The front of a skid frame under a model submersible needs a brace up to the bow, which can be released with one screw. Datum: the top of the frame's forward cross rod, at the boat's centre line.

- Cross rod: 4 mm round, running athwartships. It rests on runners 38 mm to each side, and the brace should bear on it near them. It ends 43 mm to starboard.
- Hull: a fork with a slot 4 mm wide, open below and closed 45.5 mm above the datum. A 2.9 mm screw crosses the slot fore and aft, 40.6 mm above the datum.
- The brace carries up to 25 N, pulling or pushing, when the boat is set down on a table.
- It is brazed to the cross rod, painted, and works in pool water.
- 12 a year.

The hull offers a narrow slot with a screw through it, so a bent wire can simply hang there: the screw passes under the top of the bend and no eye or drilled lug is needed. I use 3 mm stainless 316 wire, which has 0.5 mm on each side in the slot.

It forms an upturned vee with legs at 54° and two flat feet, 7 mm long, that lie along the cross rod for brazing. From foot to foot it measures 87.5 mm, which puts the feet over the runners, so the rod between them is hardly bent. The starboard foot reaches 0.7 mm past the rod's end, which leaves 6.3 mm of it to braze.

All bends have a 6 mm radius, twice the wire's diameter, which 316 takes cold. The top stands 45.2 mm above the rod. Its underside is then 0.1 mm over the screw, and 0.3 mm is left above it, so it carries load both ways with little play. At 25 N each leg takes 15 N, about 2 MPa. The top bend cuts the corner between the legs by 4.2 mm, and 9 N × 4.2 mm adds about 14 MPa there.

CAD program (FreeCAD, mm):

```python
"""Frame stay. x points to port and y up; the origin is on the wire's axis at the end of the starboard foot, 43.7 mm from the centre line and 1.5 mm above the top of the cross rod."""

import math
import FreeCAD as App
import Part
from FreeCAD import Vector

STAY_D, STAY_ANGLE, STAY_R, STAY_FOOT, STAY_LEG = 3, 54, 6, 7, 46


def polar(radius, degrees):
    return radius * math.cos(math.radians(degrees)), radius * math.sin(math.radians(degrees))


def course(steps):
    """The edges of a flat path from the origin along x. A step is a length, or a bend (degrees to the left, radius)."""
    point, heading, edges = Vector(0, 0, 0), 0, []
    left = lambda angle: Vector(*polar(1, angle + 90), 0)
    for step in steps:
        if isinstance(step, tuple):
            angle, radius = step[0], math.copysign(step[1], step[0])
            centre = point + left(heading) * radius
            edges.append(Part.Arc(*(centre - left(heading + angle * t) * radius for t in (0, 0.5, 1))).toShape())
            heading += angle
            point = centre - left(heading) * radius
        else:
            end = point + Vector(*polar(step, heading), 0)
            edges.append(Part.LineSegment(point, end).toShape())
            point = end
    return edges


STAY_COURSE = [STAY_FOOT, (STAY_ANGLE, STAY_R), STAY_LEG, (-2 * STAY_ANGLE, STAY_R), STAY_LEG, (STAY_ANGLE, STAY_R), STAY_FOOT]
steps = STAY_COURSE
d = STAY_D

profile = Part.Wire([Part.Circle(Vector(0, 0, 0), Vector(1, 0, 0), d / 2).toShape()])
wire = Part.Wire(course(steps)).makePipeShell([profile], True, False)

result = wire
Part.show(result)
```
